- The stationary side of a motorised pipette gripper: it holds one exchangeable jaw and the motor that closes the other.
- Datum: the back plate's face, and the mid-plane and mid-height of this jaw.
- Back plate: two M4 clearance holes at heights ±5 mm, and two 3 mm dowels at ±12.5 that stand out 6 mm.
- Motor: on the side away from the pipette, axis 24 mm from the plate. It is 28 mm square, with a 22 mm pilot 1.5 mm high, M2.5 threads on a 23 mm square and a 5 mm screw that passes through.
- Jaw: seats 46 mm from the plate on two 5 mm dowels at ±10, with a 10 x 3 mm magnet between them.
- Load: 80 N across the jaw, 78 mm from the plate. The motor's pull returns 80 N at 24 mm. Working the plunger also pushes the pipette down with 50 N, which the two jaws share.
- A guide rail ends 9 mm from the mid-plane, on the pipette's side.
- 12 a year, indoors.

The rail's end allows less than 9 mm on the pipette's side, so the block is 14 mm thick, 7 mm each way. Its height of 32 mm covers the 28 mm motor.

At the motor's axis the bending moment is 80 x (78 - 24) = 4.3 Nm. Counting 24 mm of height and 12 mm of thickness there, the stress is about 8 MPa, which is little for 6061-T6. The same moment tips the block about its edge, 7 mm from the screws, and pulls each M4 with about 310 N. This jaw's half of the plunger's push, 25 N at 78 mm, tips it about its lower edge with 2 Nm and adds about 70 N to the upper screw. That makes 380 N, which is little for an M4.

Holes meet from three sides, so their depths matter. The jaw's dowel holes are reamed 7 mm deep and drilled to 7.6 at full width, leaving 1.4 mm to the motor's screw holes. The point of an ordinary drill goes deeper and thins this to about 0.6 mm, which is enough, as the dowels end short of it. They are 4.97 mm wide for a press fit. The holes for the plate's dowels are 3.03 mm, so the carrier slips on and comes off again.

It is milled from four sides, with a pocket 2 mm deep for the motor's pilot, then anodised with the fits masked.

CAD program (build123d, mm):

```python
"""Fixed carrier. The back plate's face is at x = 8, the jaw's mid-plane at y = -28 and its mid-height at z = 0. The jaw motor stands on the outer side, toward -y."""

from build123d import *

X = Vector(1, 0, 0)
Y = Vector(0, 1, 0)
CUT = Mode.SUBTRACT
CLEAR = {2: 2.4, 2.5: 2.9, 3: 3.4, 4: 4.5, 5: 5.5, 6: 6.6}  # clearance holes by thread
PITCH = {2: 0.4, 2.5: 0.45, 3: 0.5, 4: 0.7, 5: 0.8, 6: 1, 12: 1.75}
REAMER_ROOM = 0.6  # a blind hole is drilled so much deeper than it is reamed
DOWEL_PRESS = 0.03  # holes for m6 dowels are reamed so much under size
DOWEL_SLIP = 0.03
BACK_T = 8
GRIP_Z = -48
JAW_Y = 28
JAW_FACE = 54
CARRIER_W = 14
CARRIER_H = 32
JAW_SCREW_X = 32
JAW_DOWEL = 5
JAW_DOWELS_Z = (-10, 10)
MAGNET = (10, 3)
NEMA_11_HOLES = 23
NEMA_11_PILOT = 22


def both(size):
    return (-size / 2, size / 2)


def grid(a, b):
    return [(u, v) for u in both(a) for v in both(b)]


def block(x, y, z, mode=Mode.ADD):
    with Locations((sum(x) / 2, sum(y) / 2, sum(z) / 2)):
        Box(*(abs(b - a) for a, b in (x, y, z)), mode=mode)


def rounds(points, way, d, length, mode=Mode.ADD):
    with Locations(*(Plane(origin=point, z_dir=way) for point in points)):
        Cylinder(d / 2, length, align=(Align.CENTER, Align.CENTER, Align.MIN), mode=mode)


def holes(points, way, d, depth):
    rounds(points, way, d, depth, CUT)


def tapped(points, way, d, depth):
    """Blind threads, drilled three pitches deeper."""
    holes(points, way, d, depth)
    holes(points, way, d - PITCH[d], depth + 3 * PITCH[d])


FIXED_SCREWS, FIXED_DOWELS = ([(-JAW_Y, GRIP_Z + z) for z in both(pitch)] for pitch in (10, 25))
DOWEL_DEPTH = 7
PILOT_DEPTH = 2
SEAT_PLAY = 0.1
M4_DEPTH = 9.5
PIN, PIN_DEPTH = 3, 6  # the back plate's dowels, and how far they stand out
SCREW_WAY = 8


def tool_seat(y):
    """Two dowels and a magnet in a carrier's face take the jaw."""
    holes([(JAW_FACE, y, z) for z in JAW_DOWELS_Z], -X, JAW_DOWEL - DOWEL_PRESS, DOWEL_DEPTH)
    holes([(JAW_FACE, y, z) for z in JAW_DOWELS_Z], -X, JAW_DOWEL - 0.2, DOWEL_DEPTH + REAMER_ROOM)
    holes([(JAW_FACE, y, 0)], -X, MAGNET[0] + SEAT_PLAY, MAGNET[1])


inner, outer = -JAW_Y + CARRIER_W / 2, -JAW_Y - CARRIER_W / 2
with BuildPart() as carrier:
    block((BACK_T, JAW_FACE), (outer, inner), both(CARRIER_H))
    holes([(JAW_SCREW_X, outer, 0)], Y, NEMA_11_PILOT + SEAT_PLAY, PILOT_DEPTH)
    holes([(JAW_SCREW_X, outer, 0)], Y, SCREW_WAY, CARRIER_W)
    holes([(JAW_SCREW_X + x, outer, z) for x, z in grid(NEMA_11_HOLES, NEMA_11_HOLES)], Y, CLEAR[2.5], CARRIER_W)
    tapped([(BACK_T, y, z - GRIP_Z) for y, z in FIXED_SCREWS], X, 4, M4_DEPTH)
    for d, depth in ((PIN + DOWEL_SLIP, PIN_DEPTH + 1), (PIN - 0.2, PIN_DEPTH + 1 + REAMER_ROOM)):
        holes([(BACK_T, y, z - GRIP_Z) for y, z in FIXED_DOWELS], X, d, depth)
    tool_seat(-JAW_Y)

result = carrier.part
```
